A 0.5 mm cord that pulls a glove's finger chain ends on this small strip, which must stretch measurably so that foil strain gauges on both faces can read the pull, up to 92 N. It hangs on a fixed 2 mm pin in the middle of a 6.6 mm gap, between two spacers 4 mm across and 2.5 mm long; from the pin the cord leads straight to a cross block that begins 13 mm away, and each gauge covers 4.5 by 3.7 mm. We need 300 a year, a fifth of them without gauges, and the cord is tied on by hand and must not chafe.

The strip should be thin enough to strain, yet far from yielding. Aluminium 7075-T6 has about a third of steel's stiffness, so it gives three times the signal at the same section.

At 4.5 by 1 mm, 92 N make 20 MPa, or about 285 millionths of strain under the gauges. The weakest section is beside the pin's hole: 92 / ((4.5 - 2.1) × 1) = 38 MPa, less than a tenth of the yield stress.

The pin's hole is 2.1 mm, so the strip swings into line with the cord. The cord's eye is 1.5 mm, 9 mm further on. That leaves 7.2 mm between the holes, but the spacers cover 0.95 mm of it beside the pin. Bonded midway between the holes' centres, the gauge keeps 1.5 mm from the eye and only 0.25 mm from the spacers, so it must not sit nearer the pin. With both spacers the stack is 6 mm wide and keeps the strip near the middle of the gap.

A flat outline with two holes is laser-cut from sheet. Tumbling then rounds the outer edges, but hardly reaches into a 1.5 mm eye, which is drawn with sharp edges that would chafe the cord. Both mouths of the eye must be countersunk 0.3 mm deep, then rounded and polished with abrasive cord, before the cord is tied on.

The part in build123d (millimetres):

```python
"""Force link."""

from build123d import *

FORCE_LINK_L, FORCE_LINK_W, FORCE_LINK_T, FORCE_LINK_HOLES = 9, 4.5, 1, (2.1, 1.5)  # between the holes' centres, width, thickness, and the holes for the pin and for the cord


def layer(outline, z0, z1, mode=Mode.ADD):
    """Extrudes an outline between two heights, into the part that is being built."""
    extrude(Pos(0, 0, z0) * outline, amount=z1 - z0, dir=(0, 0, 1), mode=mode)


def rod(d, z0, z1, places=((0, 0),), mode=Mode.ADD):
    """Round bosses or holes along z."""
    for x, y in places:
        layer(Pos(x, y) * Face(Wire.make_circle(d / 2)), z0, z1, mode)


def slot(place, length, width):
    """A round-ended outline from a place's origin along its x."""
    with BuildSketch(mode=Mode.PRIVATE) as outline:
        with Locations((length / 2, 0)):
            SlotCenterToCenter(length, width)
    return place * outline.sketch


with BuildPart() as link:
    layer(slot(Location(), FORCE_LINK_L, FORCE_LINK_W), 0, FORCE_LINK_T)
    for x, d in zip((0, FORCE_LINK_L), FORCE_LINK_HOLES):
        rod(d, 0, FORCE_LINK_T, [(x, 0)], Mode.SUBTRACT)

result = link.part
```
